- Lifts one corner of a 123 g toy quadcopter; this one turns clockwise seen from above.
- Datum: rotor axis, at the top of the drive sleeve.
- The sleeve is 3.9 mm across at the top and widens by 0.5° a side downward, for 18 mm. A flat 1.5 mm from the axis runs 6 mm down, then ramps out over 1.2 mm. A 1.4 mm pilot hole enters from the top, for a 1.7 x 5 mm pan-head tapping screw with a 3.2 mm head.
- The housing's top is 15 mm below the datum at the sleeve, with a 7.8 mm hole round it. On one side, from 5 to 22 mm out, a hump over the motor rises to 13.7 mm below the datum.
- Neighbouring rotor axes are 158 mm away. A guard rim stands 75 mm from the axis; beyond 50 mm radius, stay above -6 mm.
- Duty: 0.30 N of lift in hover at about 3,750 rpm; 0.48 N and 6 N·mm at 4,800 rpm.
- It hits furniture often, and owners change it with a screwdriver.
- 200,000 a year.

Lift for little power asks for the largest disc that fits. At 139 mm across, the blades pass more than 5 mm inside the guard rim and nearly 19 mm from the next propeller.

Polypropylene bends on impact where a stiffer plastic would chip. The blades are 1.1 mm thick at the root and 0.75 mm toward the tip. They are 22 mm wide at 21.5 mm radius and 11 mm near the tip, and their slope eases from 0.35 to about 0.26. The straighter edge is the higher one and leads in clockwise rotation. Both blades come from the same outline turned by 180°, which balances the part.

The hub reaches 16 mm down the sleeve, into the housing's hole, so the blades can't rock. Its bore repeats the sleeve's flat, which takes the torque: 6 N·mm at a 1.25 mm lever is about 5 N. One screw, sunk in the hub over a 1 mm seat, only keeps the propeller on. It is injection moulded in one shot.

The anticlockwise propeller fits the same sleeve; an owner who swaps the two gets a rotor that pushes down and tips the craft over. Each blade therefore has a raised A on top near the hub, 4 mm high and 0.2 mm proud. The anticlockwise propeller's designer is asked for a B of the same size, and the leaflet must show which arms take which.

The model, in FreeCAD:

```python
"""Propeller A. Clockwise from above. Z = 0 is on the rotor axis, 27 mm below the top of the drive sleeve."""

import math
import FreeCAD as App
import Part
from FreeCAD import Vector

SHORT = (1.7, 5, 3.2, 1.4)
HEAD_D = SHORT[2]
CLEAR_D = 2.0
SEAT = 1.0  # plastic under the screw's head
TUBE_Z = (-10.6, 8.8)
END_PLAY = 0.4
SLEEVE_D, SLEEVE_Z, SLEEVE_FLAT, FLAT_L = 3.9, (TUBE_Z[1] + END_PLAY / 2, 27), 1.5, 6
HUB_D, HUB_Z = 6.4, (11, 30.6)
PROP_R = 69.5
BLADE_PLAN = [(-2.5, -6.6), (3, -6.6), (21.5, -15.3), (PROP_R, -5.5), (PROP_R, 5.6), (36, 7), (2.5, 6.6)]
BLADE_ROWS = [(0, 29.6, 0, 0.003, 1.1), (12, 28.5, 0.25, 0.007, 0.95), (24, 27.6, 0.35, 0.01, 0.8), (36, 27.8, 0.33, 0.011, 0.8),
              (48, 28.2, 0.3, 0.012, 0.75), (60, 28.6, 0.28, 0.013, 0.75), (72, 28.9, 0.26, 0.014, 0.75)]
LETTER = [(8, 1.8), (12, 0.4), (12, -0.4), (8, -1.8), (8, -1.05), (9, -0.7), (9, 0.7), (8, 1.05)]  # an A, its feet toward the hub
LETTER_EYE = [(9.6, 0.49), (11, 0), (9.6, -0.49)]


def post(x, y, z0, z1, d, draft):
    """A boss or core pin, d across at z0, that narrows toward z1."""
    h = abs(z1 - z0)
    base, axis = Vector(x, y, z0), Vector(0, 0, 1 if z1 > z0 else -1)
    if draft:
        return Part.makeCone(d / 2, d / 2 - h * math.tan(math.radians(draft)), h, base, axis)
    return Part.makeCylinder(d / 2, h, base, axis)


def outline(points):
    points = [Vector(*p) for p in points]
    return Part.Face(Part.makePolygon(points + points[:1]))


def spline(points):
    curve = Part.BSplineCurve()
    curve.interpolate(Points=points, Parameters=[0.0, 1.0, 2.0])
    return curve.toShape()


def blade_sheet(hand, below, above, reach=18):
    """The twisted sheet that both blades are cut from, between two shares of its thickness."""
    sections = []
    for x, z, slope, camber, t in [(-r[0], r[1], -r[2], *r[3:]) for r in BLADE_ROWS[:0:-1]] + BLADE_ROWS:
        low, high = ([Vector(x, y, z + hand * slope * y - camber * y * y + share * t) for y in (-reach, 0, reach)] for share in (below, above))
        sections.append(Part.Wire([
            spline(high),
            Part.LineSegment(high[2], low[2]).toShape(),
            spline(low[::-1]),
            Part.LineSegment(low[0], high[0]).toShape(),
        ]))
    return Part.makeLoft(sections, True, False, False, 8)


def drive_form(play):
    """The sleeve's taper with its flat, which runs out in a ramp; with play, the propeller's bore."""
    top, flat, foot = SLEEVE_Z[1], SLEEVE_FLAT + play, SLEEVE_Z[1] - FLAT_L + 4 * play
    side_view = [(flat - 0.01, top + 1), (flat + 0.06, foot), (flat + 1.2, foot - 3), (4, foot - 3), (4, top + 1)]
    form = post(0, 0, top, SLEEVE_Z[0], SLEEVE_D + 2 * play, -0.5)
    return form.cut(outline([(x, 3, z) for x, z in side_view]).extrude(Vector(0, -6, 0)))


hand = -1
up = Vector(0, 0, 40)

half = [(x, hand * y) for x, y in BLADE_PLAN[1:-1]]

# one on each blade, proud by a fifth of the blade's thickness: 0.2 mm
letter = outline(LETTER).extrude(up).cut(outline(LETTER_EYE).extrude(up))
letters = Part.makeCompound([letter, letter.rotated(Vector(0, 0, 0), Vector(0, 0, 1), 180)])
letters = letters.common(blade_sheet(hand, 0, 0.7))

prop = outline(half + [(-x, -y) for x, y in half]).extrude(up)
for corner_x, radius in ((PROP_R, 3), (BLADE_PLAN[2][0], 4)):
    corners = [e for e in prop.Edges
               if abs(e.CenterOfMass.z - up.z / 2) < 0.01 and abs(abs(e.CenterOfMass.x) - corner_x) < 0.01]
    prop = prop.makeFillet(radius, corners)
prop = prop.common(blade_sheet(hand, -0.5, 0.5))
prop = prop.fuse(post(0, 0, HUB_Z[1], HUB_Z[0], HUB_D, 0.5))
prop = prop.fuse(letters)
for tool in (drive_form(0.05),
             post(0, 0, SLEEVE_Z[1] - 1, 32, CLEAR_D, 0),
             post(0, 0, SLEEVE_Z[1] + SEAT, 32, HEAD_D + 1.1, 0)):
    prop = prop.cut(tool)

bore_mouth = [e for e in prop.Edges
              if abs(e.CenterOfMass.z - HUB_Z[0]) < 0.01 and e.Curve.Radius < HUB_D / 2 - 0.5]
prop = prop.makeChamfer(0.4, bore_mouth)

result = prop
Part.show(result)
```
